Under four motors of a spraying drone hangs a bar with two nozzles, about 0.2 kg, on a flexible rubber sleeve. The part wanted here joins that sleeve to the motor's clamp. Heights count down from the axis of the arm's tube. The clamp offers a narrow keel, 27 mm down, with M3 threads 22 mm to either side of the motor's axis, along the arm. The sleeve begins 42 mm down; it is 20 x 14 mm outside, with a 12 x 4 mm slot and an M3 cross bolt 51 mm down. The bar's own tongue enters the same slot from below and reaches up to 64 mm; the rubber must be free to bend between the two. The rotors shake everything at up to 72 Hz, in spray mist. 8,000 are needed a year.

The keel is long and narrow and the sleeve is short and thick, so the body tapers from one to the other. A flange 60 x 18 mm and 3 mm thick takes the two screws. Below it, the section shrinks from 36 x 16 mm to 20 x 14 mm and meets the sleeve flush.

A tongue of 12 x 4 mm fills the slot for 16 mm. It ends 58 mm down, which leaves 6 mm of free rubber above the bar's tongue; that is where the hanger bends when it strikes something.

PA6-GF30 is light, stands the spray and moulds all of this in one piece. The body is hollow from above, with walls of about 2.5 to 3 mm, so it has no thick core that would sink. The keel is too narrow to cover the hollow's mouth of 33 x 11 mm, and without a drain this cup would hold about 3 ml of spray liquid, to drip on the next crop or on whoever unscrews the part. So a 4 mm hole runs through both broad walls, centred 38 mm down: its lower edge lies 0.5 mm below the hollow's floor, and no sill holds the liquid back. The drain and the cross hole are drilled after moulding, from the same side, which saves slides.

The part in FreeCAD (millimetres):

```python
"""Hanger mount."""

import math
import FreeCAD as App
import Part
from FreeCAD import Vector

LEAST_DRAFT = 0.6
KEEL_Z = -27
KEEL_SCREWS = [(22, 0), (-22, 0)]
MOUNT_HALF = 30
MOUNT_T = 3
SOFT_TOP = -42
SOFT_BOLTS = (-51, -71)
TONGUE_W, TONGUE_T, TONGUE_L, SOFT_W, SOFT_T = 12, 4, 16, 20, 14  # the tongue, then the sleeve's outside


def tan(degrees):
    return math.tan(math.radians(degrees))


def oblong(x, y, z, radius=0):
    """A wire of half sizes x and y about the Z axis, at height z."""
    if not radius:
        return Part.makePolygon([Vector(-x, -y, z), Vector(x, -y, z), Vector(x, y, z), Vector(-x, y, z), Vector(-x, -y, z)])
    u, v = x - radius, y - radius
    arcs = []
    for i, (cx, cy) in enumerate([(u, v), (-u, v), (-u, -v), (u, -v)]):
        circle = Part.Circle(Vector(cx, cy, z), Vector(0, 0, 1), radius)
        arcs.append(Part.ArcOfCircle(circle, i * math.pi / 2, (i + 1) * math.pi / 2))
    edges = []
    for arc, following in zip(arcs, arcs[1:] + arcs[:1]):
        edges.append(arc.toShape())
        edges.append(Part.LineSegment(arc.EndPoint, following.StartPoint).toShape())
    return Part.Wire(edges)


def pad(x, y, start, end, draft, radius=0):
    """Extrudes an oblong from start to end; with draft it narrows toward the end."""
    inset = abs(end - start) * tan(draft)
    foot = oblong(x, y, start, radius)
    tip = oblong(x - inset, y - inset, end, radius - inset if radius else 0)
    return Part.makeLoft([foot, tip], True, True)


def hole(at, along, d, depth):
    return {"at": Vector(*at), "along": Vector(*along), "d": d, "depth": depth}


def drilled(holes):
    """Cutters for the jig-drilled holes, from 0.5 above the surface."""
    return [Part.makeCylinder(h["d"] / 2, h["depth"] + 0.5, h["at"] - h["along"] * 0.5, h["along"]) for h in holes]


MOUNT_HOLES = [hole((0, TONGUE_T / 2, SOFT_BOLTS[0]), (0, -1, 0), 3.2, TONGUE_T + 1)]
MOUNT_HOLES += [hole((0, SOFT_T / 2 + 1, SOFT_TOP + 4), (0, -1, 0), 4, SOFT_T + 2)]  # drains the hollow through both walls, from 0.5 below its floor
machined = True

under = KEEL_Z - MOUNT_T
mount = pad(MOUNT_HALF, 9, KEEL_Z, under, 2, 5)
sleeve = Part.makeLoft([oblong(18, 8, under), oblong(SOFT_W / 2, SOFT_T / 2, SOFT_TOP)], True, False)
mount = mount.fuse(sleeve).removeSplitter()
hollow = Part.makeLoft([oblong(16.5, 5.5, KEEL_Z), oblong(SOFT_W / 2 - 1.5, SOFT_T / 2 - 2.3, SOFT_TOP + 2.5)], True, False)
mount = mount.cut(hollow)
tongue = pad(TONGUE_W / 2, TONGUE_T / 2, SOFT_TOP, SOFT_TOP - TONGUE_L, LEAST_DRAFT)
mount = mount.fuse(tongue).removeSplitter()
for x, y in KEEL_SCREWS:
    mount = mount.cut(Part.makeCylinder(3.4 / 2, MOUNT_T, Vector(x, y, under)))
if machined:
    for drill in drilled(MOUNT_HOLES):
        mount = mount.cut(drill)

result = mount
Part.show(result)
```
